A rail cart for 12 t has a box beam along each side. This part closes the beam from below.

- Two upright webs, 2,560 mm long, 140 high and 20 thick, stand on it. Measured outward from the inner web's inner face, they occupy 0 to 20 and 105 to 125 mm.
- A 12 mm top plate closes the beam above.
- Upright bars that carry the side covers have their inner faces at 182 mm and are to be tied to this part.
- Below, 950 mm either side of the beam's middle, a wheel pushes up with as much as 53 kN through two upright plates, 12 thick and 400 long, centred at 37 and 105 mm. The inner one takes 33 kN of it.
- The beam bends with 10 kN m.
- Wheel treads turn 63 mm below the webs' lower edges.
- Everything is welded in a workshop that can't machine the finished frame. 40 are needed a year.

The flange has to close the box, spread the wheel loads and reach the cover bars. A plain S355 plate does all three, laser-cut to 2,560 x 197 x 12 mm.

Its width runs from 15 mm inboard of the inner web, which leaves a ledge for the fillet weld, to the cover bars at 182 mm. Its length equals that of the webs.

Local bending matters more than the beam's own. The inner wheel plate stands 17 mm off the nearest web. Its 33 kN over 400 mm is 83 N/mm, and at that lever it stresses a 12 mm plate to about 59 MPa. At 6 mm it would be four times as much. The beam's 10 kN m adds roughly 28 MPa along the plate, even if the flange takes it all. There are no holes, as every neighbour is welded on, and 51 mm remain above the wheel tread.

The part in OpenSCAD (millimetres):

```openscad
// Beam flange. The origin is the middle of its underside, 83.5 mm outward of the inner web's inner face.
// SIDE_Y, FRAME_Y, WEB_IN and FLANGE_IN count from the cart's middle.

$fn = 96;

WIDTH = 1750;
INSET = 15;  // the side covers stand this far inside the top plate's edge
PLATE = 12;
SHEET = 3;
SIDE_Y = WIDTH / 2 - INSET;
BEAM_X = 1280;
WEB_IN = 665;
BAR = 10;  // thickness of the upright bars that carry the side covers
FRAME_Y = SIDE_Y - SHEET - BAR;  // their inner faces
FLANGE_IN = WEB_IN - 15;

module flange() {
    translate([-BEAM_X, -(FRAME_Y - FLANGE_IN) / 2, 0])
        cube([2 * BEAM_X, FRAME_Y - FLANGE_IN, PLATE]);
}

flange();
```
